- Closes and insulates a live busbar port on a switchgear unit while no neighbouring board is coupled on.
- Datum: the port's axis and the inner face of the tank wall; z outward.
- Port: an epoxy inner cone, 60 mm in diameter at z 1 and 40 mm at its floor, z -46. The live conductor ends in that floor.
- Above it: a 78 mm hole from z 1 to 3, then a steel collar with lips 70 mm apart. The unit's face is at z 6; nothing may stand out.
- The plug includes a steel bow: 2 mm thick, 16 mm wide, 77 mm across, ends at z 1 to 3, middle sunk to z -5 with an 8 mm hexagon socket. A quarter turn brings its ends under the lips, which hold and earth it.
- 12 kV, 75 kV impulse, up to 40 °C, 30 years.
- 3,600 a year.

Air left between plug and cone would discharge at 12 kV. The rubber cone is therefore 1.5 mm larger in diameter than its seat, and the bow keeps it pressed home. That gives 48 mm of tight joint along the cone.

EPDM insulates well and stays elastic for years. It is moulded round the steel bow, so the two turn together.

The bow needs play to turn in. The gap between the port's epoxy face, at z 1, and the lips, at z 3, is 2 mm; with ends 2 mm thick, the least excess in either part would jam it. The bow's designer is therefore asked to thin the ends from below to 1.5 mm, from 28 mm off the axis outward; that gives 0.5 mm of play. The part left thick reaches 29.1 mm off the axis at its corners, and sinks into the cone's mouth, 30 mm in radius, without touching the epoxy. The rubber fills the step under the ends as far as the mouth's edge, and leaves them bare from there outward, where they pass over the epoxy.

The front is dished down to the bow's middle, so that the key reaches its socket. The keyhole goes on 2 mm into the rubber and ends at z -9. From there to the live conductor are 37 mm of solid rubber.

A thin rim, 77 mm across, fills the hole under the collar; being rubber, it folds past the lips. The crown above is only 69 mm, so it fits between the lips and leaves the bow's ends bare to touch them. It ends at z 4.5, 1.5 mm below the unit's outer face.

The model, in OpenSCAD:

```openscad
// Port plug.

$fn = 192;
eps = 0.01;

SHEET = 2;  // the steel bow's thickness, and the inside radius of its bends
WALL = 3;
PORT_HOLE = 78;
PORT_CATCH = 70;  // across the collar's two bayonet lips
CONE_GRIP = 1.5;  // how much a rubber cone is larger than its seat
PORT_CONE = [60, 40, 46];

CORE_W = 16;  // the plug's steel bow: its width,
CORE_FACE = -5;  // the face of its middle,
CORE_KEY = 8;  // and the hexagon for a key
CORE_STEP = [28, 0.5];  // from how far off the axis its ends are thinned from below, and by how much

mouth = PORT_CONE[0];
floor_d = PORT_CONE[1];
deep = PORT_CONE[2];
rim = PORT_HOLE / 2 - 0.5;
crown = PORT_CATCH / 2 - 0.5;
seat = (mouth + CONE_GRIP) / 2;
under = WALL - SHEET;  // the underside of the rim, and of the bow as far as its step

function unit(v) = v / norm(v);

// The points of an arc that rounds the corner at here.
function arc(before, here, after, radius, steps = 16) =
    let (
        back = unit(before - here),
        on = unit(after - here),
        half = acos(back * on) / 2,
        inward = unit(back + on),
        centre = here + inward * radius / sin(half),
        middle = atan2(-inward[1], -inward[0]),
        sweep = sign(cross(on, back)) * (90 - half)
    )
    [for (i = [0 : steps])
        let (a = middle + sweep * (2 * i / steps - 1))
        centre + radius * [cos(a), sin(a)]];

function flat(p) = [p[0], p[1]];

// An outline through [u, v] or [u, v, corner radius].
function outline(points) =
    let (n = len(points))
    [for (i = [0 : n - 1])
        let (here = points[i])
        each len(here) > 2
            ? arc(flat(points[(i + n - 1) % n]), flat(here), flat(points[(i + 1) % n]), here[2])
            : [here]];

module hexagon(across) {
    circle(r = across / sqrt(3), $fn = 6);
}

// Half the section of the bent bow, in x and z.
module arm() {
    bend = [26.5, WALL];
    foot = [20, CORE_FACE];
    slope = atan2(bend[1] - foot[1], bend[0] - foot[0]);
    lean = SHEET * tan(slope / 2);
    difference() {
        polygon(outline([
            [-eps, CORE_FACE],
            [foot[0], CORE_FACE, SHEET],
            [bend[0], WALL, 2 * SHEET],
            [rim + 1, WALL],
            [rim + 1, under],
            [bend[0] + lean, under, SHEET],
            [foot[0] + lean, CORE_FACE - SHEET, 2 * SHEET],
            [-eps, CORE_FACE - SHEET]
        ]));
        // the thinned end, which gives the bow its play under the lips
        translate([CORE_STEP[0], under - SHEET])
            square([rim, SHEET + CORE_STEP[1]]);
    }
}

// A quarter turn puts the bow's ends under the collar's lips: they keep the cone pressed home, and earth the bow.
module core_slot() {
    rotate([90, 0, 0])
        linear_extrude(CORE_W, center = true)
            for (side = [0, 1])
                mirror([side, 0]) arm();

    // the slot's open ends, through the rim; over the port's epoxy the bow is bare below
    intersection() {
        rotate_extrude()
            polygon([
                [mouth / 2, under - eps],
                [rim + 1, under - eps],
                [rim + 1, WALL + eps],
                [crown - eps, WALL + eps],
                [crown - eps, WALL - SHEET / 2],
                [mouth / 2, WALL - SHEET / 2]
            ]);
        cube([3 * rim, CORE_W, 4 * WALL], center = true);
    }
}

module body() {
    rotate_extrude()
        polygon(outline([
            [0, -deep],
            [(floor_d + CONE_GRIP) / 2, -deep],
            [seat, under],
            [rim, under],
            [rim, WALL],
            [crown, WALL],
            [crown - 0.5, WALL + 1.5],
            [24, WALL + 1.5],
            [18, CORE_FACE + 2, 2],
            [CORE_W / 2, CORE_FACE + 2],
            [CORE_W / 2 - 0.5, CORE_FACE],
            [CORE_W / 2 - 0.5, CORE_FACE - SHEET / 2],  // opens into the bow's slot
            [0, CORE_FACE - SHEET / 2]
        ]));
}

difference() {
    body();
    core_slot();
    translate([0, 0, CORE_FACE - 2 * SHEET])
        linear_extrude(SHEET + eps)
            hexagon(CORE_KEY + 0.2);
}
```
